Design the rod between the crank and the lever of a lift that raises 600 kg carts. The centres are 80 mm apart. At the crank end it holds a maintenance-free spherical plain bearing, 35 mm outside with an outer ring 12 wide, which takes up small errors of alignment. At the lever end it holds a flanged bush, 18 mm outside and 12 long, flange 24 × 1, on a 16 mm pin.

The rod works in an 18 mm gap between the crank's face and the lever's. The crank pin runs on a 31 mm radius, and at its lowest point the floor plate is 32 mm below its centre. Normal force peaks at 7.5 kN, mostly pushing. If the lift jams, the drive's torque limit, lowered towards the ends of the stroke, is to hold the force to 14 kN either way. We build 300 a year, for dry indoor use.

Both bearings are 12 mm wide, so a 12 mm plate carries each over its full width and fits the 18 mm gap. The outline is two round ends joined by tangents, laser-cut from S355. Both eyes are then finished in one set-up, which keeps them parallel and 80 mm apart.

The crank end has a 26 mm radius. That clears the floor plate by 6 mm at the bottom of the swing and leaves 8.5 mm of wall round the bearing. The lever end has a 16 mm radius and 7 mm of wall.

The jam load decides the strength. At the small eye, 14,000 / ((32 − 18) × 12) = 83 MPa; at the large one, 68 MPa. Both are far below S355's yield.

The large seat is bored to 35 K7 (34.982 to 35.007 mm). A tighter press fit, at 34.96 mm, would grip the bearing by up to 0.04 mm and close the outer ring on the ball by about 0.025 mm, and a maintenance-free bearing can have next to no play to give. K7 grips by 0.018 mm at most, but can also leave the ring slightly loose, so retaining compound goes round the outer ring, kept off the ball. Both eyes are chamfered on the same face, so both bearings go in from one side. The bush's seat gets 1 mm, to clear the radius under its flange.

The part in FreeCAD (millimetres):

```python
"""Connecting rod."""

import math

import FreeCAD as App
import Part
from FreeCAD import Vector

LINK_T = 12
EYE = 30
ROD = 80
LINK_BUSH = 18
BALL_SEAT = 34.995  # 35 K7, drawn at mid-tolerance; retaining compound holds the ring
LEAD_IN = 0.5
LINK_BUSH_LEAD = 1


def polar(r, angle):
    return (r * math.cos(math.radians(angle)), r * math.sin(math.radians(angle)))


def seat(body, x, d, lead=LEAD_IN):
    """Through hole for a fit, with a lead-in on the top face; z = 0 is the underside."""
    body = body.cut(Part.makeCylinder(d / 2, LINK_T + 2, Vector(x, 0, -1)))
    return body.cut(Part.makeCone(d / 2, d / 2 + lead, lead, Vector(x, 0, LINK_T - lead)))


def lever(length, big, small):
    """Two round ends joined by their tangents, along +x."""
    a = math.degrees(math.acos((big - small) / length))
    (x0, y0), (x1, y1) = polar(big, a), polar(small, a)
    big_top, big_bottom = Vector(x0, y0, 0), Vector(x0, -y0, 0)
    small_top, small_bottom = Vector(length + x1, y1, 0), Vector(length + x1, -y1, 0)
    outline = Part.Wire([
        Part.Arc(big_top, Vector(-big, 0, 0), big_bottom).toShape(),
        Part.LineSegment(big_bottom, small_bottom).toShape(),
        Part.Arc(small_bottom, Vector(length + small, 0, 0), small_top).toShape(),
        Part.LineSegment(small_top, big_top).toShape(),
    ])
    return Part.Face(outline)


rod = lever(ROD, 26, EYE / 2 + 1).extrude(Vector(0, 0, LINK_T))
rod = seat(rod, 0, BALL_SEAT)
rod = seat(rod, ROD, LINK_BUSH, lead=LINK_BUSH_LEAD)

result = rod
Part.show(result)
```
